This panel closes the back of a walking toy duck, lets its sound out and tows ducklings. It fills an oval opening 41.7 mm wide and 51.3 mm high, centred 46 mm above the floor, in a 2 mm body wall that bulges to 69 mm behind the drive axle. The body is two shells that meet along the duck's middle. Inside, it offers a ledge on each side, 57.3 mm behind the axle, 41 to 51 mm above the floor and 41 mm apart. The panel carries a 28 mm speaker, 5.2 mm deep, held by a bar with screws 34.6 mm apart, and a magnet of 8 by 3 mm with a 1.2 mm cover. Ducklings touch it with a rounded bill tip of 8 mm radius, 32 mm above the floor, and pull with 0.3 N. Toddlers press and pull it with up to 90 N, and the magnet must never come out. 150,000 are needed a year.

A 90 N pull must not free the panel, so it can't go in from outside: a rim 1.3 mm thick reaches about 1.6 mm behind the body wall all round. The panel slides sideways into one shell, and the other then closes over its free half. Against a push, two feet stand on the body's ledges.

It is moulded in ABS and drawn rearwards, along the sound holes. There are 24 of these, 2 to 2.2 mm across, in a ring round the towing point and two arcs above it. The speaker drops into a ring seat, with two 5.2 mm posts for its bar.

The magnet enters its pocket from inside and is shut in by the cemented cover, so a child faces solid plastic. A hollow of 9 mm radius guides the 8 mm bill tip to the middle and leaves only 1.4 mm of wall over the magnet, because the hold falls quickly with distance.

The part in build123d (millimetres):

```python
"""Tail cap."""

import math
from functools import cache
from build123d import *

WALL = 2.0
THIN = 1.4  # how far the rim runs in from the panel's edge
DRAFT = 0.6
PILOT_D = 2
BOSS_D = 5.2
BODY = [(10.8, -22.3, 13, 46.7, 26.9), (11.1, -25, 12.9, 49.4, 29.6), (11.9, -27.1, 12.7, 51.6, 31.6), (13.4, -28.9, 12.4, 53.6, 33.3), (16, -31, 12, 56.2, 35.2),
        (20, -33.4, 11.6, 59.5, 37.4), (26, -36, 11.1, 63.4, 40.1), (33, -38, 10.7, 66.6, 42.5), (40, -39.2, 10.5, 68.4, 44.1), (47, -39.6, 10.4, 69, 44.4),
        (55, -39.2, 10.3, 68.2, 44), (65, -37.4, 10.2, 65, 42.3), (75, -34, 10.1, 59.5, 39.3), (85, -28.8, 10, 51.8, 34.9),
        (93, -23, 10, 43.9, 30.2), (100, -16.3, 10, 35.8, 25)]
FULLNESS = 2.2
LIP_IN, LIP_BACK, LIP_W = WALL + 0.15, WALL + 1.45, 1.8  # lips behind the shell wall
CAP_Z, CAP_HALF_W, CAP_HALF_H = 46, 20.7, 25.5
GRILLE_Z, DISH_R, DISH_Y = 32, 9, 64.3
GRILLE = [(7, 2.0, range(0, 360, 30)), (12, 2.2, range(0, 181, 30)), (17, 2.0, range(30, 151, 30))]  # radius, hole, angles
MAGNET_D, MAGNET_T, MAGNET_Y, COVER_T = 8, 3, 59.9, 1.2
SPEAKER_D, SPEAKER_T, SPEAKER_Y, SPEAKER_SCREW_X = 28, 5.2, 58.6, 17.3
CAP_FOOT_X, CAP_FOOT_Y, CAP_FOOT_H = (19.6, 22.1), 57.4, 10  # the cap stands on a gusseted ledge of each shell


def pin(root, tip, d, draft=DRAFT):
    """A round post or cored hole, d across at its tip and wider toward its root."""
    run = Vector(tip) - Vector(root)
    plane = Plane(root, z_dir=run)
    if not draft:
        return Solid.make_cylinder(d / 2, run.length, plane)
    return Solid.make_cone(d / 2 + run.length * math.tan(math.radians(draft)), d / 2, run.length, plane)


def pin_y(at, root, tip, d, draft=DRAFT):
    return pin((at[0], root, at[1]), (at[0], tip, at[1]), d, draft)


def upward(wire):
    face = Face(wire)
    return face if face.normal_at().Z > 0 else -face


def outline(*corners):
    """A face through corners (u, v) or (u, v, radius)."""
    face = upward(Wire.make_polygon([c[:2] for c in corners]))
    for corner in corners:
        if len(corner) > 2 and corner[2]:
            face = face.fillet_2d(corner[2], [min(face.vertices(), key=lambda v: math.dist((v.X, v.Y), corner[:2]))])
    return upward(face.outer_wire())


def rect(u0, u1, v0, v1, r=0):
    return outline((u0, v0, r), (u1, v0, r), (u1, v1, r), (u0, v1, r))


def pad(face, axis, root, tip, draft=DRAFT):
    """The face drawn along an axis from root to tip, narrowing by the draft. Its u and v are y and z, x and z, or x and y."""
    plane, sense = {"x": (Plane.YZ, 1), "y": (Plane.XZ, -1), "z": (Plane.XY, 1)}[axis]
    run = abs(tip - root)
    if draft:
        end = face.outer_wire().offset_2d(-run * math.tan(math.radians(draft)), Kind.INTERSECTION)
        solid = Solid.make_loft([face.outer_wire(), upward(end).outer_wire().moved(Pos(0, 0, run))], ruled=True)
    else:
        solid = Solid.extrude(face, (0, 0, run))
    if (tip - root) * sense < 0:
        solid = solid.mirror(Plane.XY)
    return solid.moved(plane.offset(root * sense).location)


def oval(z, front, widest, rear, half, fullness=FULLNESS):
    """A level egg-shaped section."""
    points = []
    for k in range(20):
        c, s = -math.cos(k * math.pi / 10), -math.sin(k * math.pi / 10)
        r = (abs(c) ** fullness + abs(s) ** fullness) ** (-1 / fullness)
        points.append(Vector(half * r * c, widest + r * s * (rear - widest if s > 0 else widest - front), z))
    return Wire([Edge.make_spline(points, periodic=True, parameters=list(range(21)))])


def hull(rows, inset=0, fullness=FULLNESS):
    """A smooth body through rows of egg-shaped sections, or the room that lies `inset` inside it."""
    wires = []
    for k, (z, front, widest, rear, half) in enumerate(rows):
        low, high = rows[max(k - 1, 0)], rows[min(k + 1, len(rows) - 1)]
        lean = [math.atan2(abs(high[i]) - abs(low[i]), high[0] - low[0]) for i in (1, 3, 4)]
        rise = inset * sum(map(math.sin, lean)) / 3
        step = [inset * math.cos(a) + (inset * math.sin(a) - rise) * math.sin(a) for a in lean]
        wires.append(oval(z + rise, front + step[0], widest, rear - step[1], half - step[2], fullness))
    return Solid.make_loft(wires)


def both(solid):
    return [solid, solid.mirror(Plane.YZ)]


def fused(*solids):
    return solids[0].fuse(*solids[1:])


@cache
def skin(inset=0):
    return hull(BODY, inset)


def cap_window(grow=0):
    wires = [oval(-y, CAP_Z - CAP_HALF_H - more, CAP_Z, CAP_Z + CAP_HALF_H + more, CAP_HALF_W + more, 2.35) for y, more in ((50, grow + 0.25), (75, grow - 0.25))]
    return Solid.make_loft([wire.moved(Plane.XZ.location) for wire in wires], ruled=True)


def grille_holes():
    return [((r * math.cos(math.radians(a)), GRILLE_Z + r * math.sin(math.radians(a))), d) for r, d, angles in GRILLE for a in angles]


def dish(grow=0):
    """The ball that leaves the hollow amid the sound holes."""
    return Solid.make_sphere(DISH_R + grow).moved(Location((0, DISH_Y + DISH_R, GRILLE_Z), (0, 0, 90)))


posts = [(x, CAP_Z) for x in (-SPEAKER_SCREW_X, SPEAKER_SCREW_X)]
centre, clamp_y = (0, GRILLE_Z), SPEAKER_Y - SPEAKER_T
with BuildPart() as cap:
    add(skin() & cap_window())
    add(skin(LIP_IN) & cap_window(LIP_W))  # rim behind the shells
    add(skin(LIP_BACK), mode=Mode.SUBTRACT)
    add(skin(WALL) & cap_window(-THIN), mode=Mode.SUBTRACT)
    # speaker seat, clamp posts, magnet pocket and feet
    seat = pin_y((0, CAP_Z), 70, SPEAKER_Y - 2, SPEAKER_D + 2.4, 1) - pin_y((0, CAP_Z), SPEAKER_Y - 3, 71, SPEAKER_D - 2.4, 1.2)
    seat -= [pin_y((0, CAP_Z), SPEAKER_Y - 3, SPEAKER_Y, SPEAKER_D + 0.2, 1), pad(rect(-20, 20, 20, CAP_Z - 3.2), "y", 50, 72, 1)]
    add(fused(seat, pin_y(centre, 70, MAGNET_Y - COVER_T, MAGNET_D + 3, 1), dish(WALL - 0.2), *(pin_y(at, 70, clamp_y, BOSS_D, 1) for at in posts)) & skin(WALL / 2))
    add([foot & skin(LIP_IN + 0.4) for foot in both(pad(rect(*CAP_FOOT_X, CAP_Z - CAP_FOOT_H / 2, CAP_Z + CAP_FOOT_H / 2), "y", 63, CAP_FOOT_Y))])
    add([pin_y(centre, 55, MAGNET_Y + MAGNET_T, MAGNET_D + 0.05), *(pin_y(at, clamp_y - 1, clamp_y + 7.2, PILOT_D) for at in posts)], mode=Mode.SUBTRACT)
    add(dish(), mode=Mode.SUBTRACT)
    add([pin_y(at, 71, 59, d - 0.2, 1) for at, d in grille_holes()], mode=Mode.SUBTRACT)

result = cap.part
```
